When our indoor vehicle is hoisted, each sprung wheel arm drops until something stops it. Please design that stop, 100 a year.

Take the top of the steel floor plate as the datum. An M10 post stands up from it. The arm pivots 220 mm ahead of the post, 16 mm above the plate. Its tail is 24 mm wide and passes the post with a slot 22 mm long and 13 wide. The tail's flat underside is 40 mm above the plate when the arm is level.

The arm must be caught at 8° of droop. The underside then slopes: it is 9.3 mm above the plate at the post and 7.6 mm at a point 12.5 mm further back. The resting load is 140 N. The stop should land quietly.

A plain ring round the post can do the job, because the post locates it and the tail comes down over the same spot. I make it 12 mm thick. The tail meets the ring's rear rim first and beds down from there, so the landing is soft. With a ring 8 mm thick and 25 mm across, the tail at 8° squeezes that rim by only about 0.4 mm, which carries some 2 N of the 140. In EPDM with a modulus of 4 to 5 MPa the arm then sinks on to 8.6 or 8.7°, and misses the 8° by over half a degree. The 12 mm ring is squeezed by 2.5 mm on average at 8°. Over 170 mm² of contact that gives 170 x 2.5 / 12 x 4 to 5 MPa, or about 142 to 177 N, so the arm comes to rest between 7.9 and 8°.

The outside diameter is 23 mm, just under the tail's width. The slot takes away the middle of the contact and leaves about 170 mm², all of which the sloping tail reaches at 8°. So 140 N presses with roughly 0.8 MPa on average and 1.5 MPa at the rear rim, which is squeezed by about 4 mm. EPDM bears that for as long as the vehicle hangs.

The hole is 10 mm, snug on the post. The ring is cut from 12 mm rubber sheet, which needs no mould, and is glued to the plate, so that it cannot climb the post with the arm.

The model, in CadQuery:

```python
"""Droop stop."""

import cadquery as cq

STOP_D = 23
STOP_T = 12  # high enough to bear the hanging arm by 8 degrees of droop

outer = STOP_D
inner = 10

result = cq.Workplane("XY").circle(outer / 2).circle(inner / 2).extrude(STOP_T)
```
